We need the magnetic core of a spindle motor's rotor: eight poles, 115 N m at peak, 4,500 rpm at most.

It sits on a steel sleeve of 110.05 mm outside diameter and must grip it without play. Round it stands a stator with a 140 mm bore, 140 mm long, with 36 slots; the air gap is to be 1 mm. The core's ends line up with the stator's.

The magnets are bought blocks, 38 mm wide, 35 mm long along the axis and 5 mm thick. There are 32, four in a row for each pole, and they are glued in. The core must hold them against centrifugal force and lead as much of their flux as possible across the gap. A non-magnetic ring closes each end. Yearly need: 400.

As the stator's 36 slots pass at 75 turns a second, the rotor's surface sees a 2,700 Hz ripple. Solid steel would carry eddy currents there, so the core is a bonded stack of stamped 0.35 mm M270-35A sheets, 140 long.

The outside is 138, for the 1 mm gap. The bore is ground to 110 after bonding and shrinks on the sleeve 0.05 tight.

Eight closed pockets, 38.35 x 5.35, leave 0.35 for glue. The iron outside holds the magnets, so no bandage takes up air gap. Each pocket runs on about 4.5 mm past the magnet at both ends as an air slot, which keeps flux from turning back round the magnet's edge.

The bridges outside these slots are 2.2 thick. Magnet and pole iron weigh about 2.8 g per mm of length: 0.0028 x 0.063 x 471² = 39 N, or a mean of 9 MPa over two bridges.

CAD program (build123d, mm):

```python
"""Rotor core."""

from build123d import *

CORE_L = 140
ROTOR_D = 138
ROTOR_BORE = 110
POLES = 8
MAGNET, MAGNET_R, MAGNET_PLAY = (5, 38, 35), 58.5, 0.35

thick, wide, _ = MAGNET
with BuildPart() as core:
    with BuildSketch():
        Circle(ROTOR_D / 2)
        Circle(ROTOR_BORE / 2, mode=Mode.SUBTRACT)
        with PolarLocations(MAGNET_R + (thick + MAGNET_PLAY) / 2, POLES):
            Rectangle(thick + MAGNET_PLAY, wide + MAGNET_PLAY, mode=Mode.SUBTRACT)
            SlotOverall(wide + 9, thick - 1, rotation=90, mode=Mode.SUBTRACT)  # flux barriers
    extrude(amount=CORE_L)

result = core.part
```
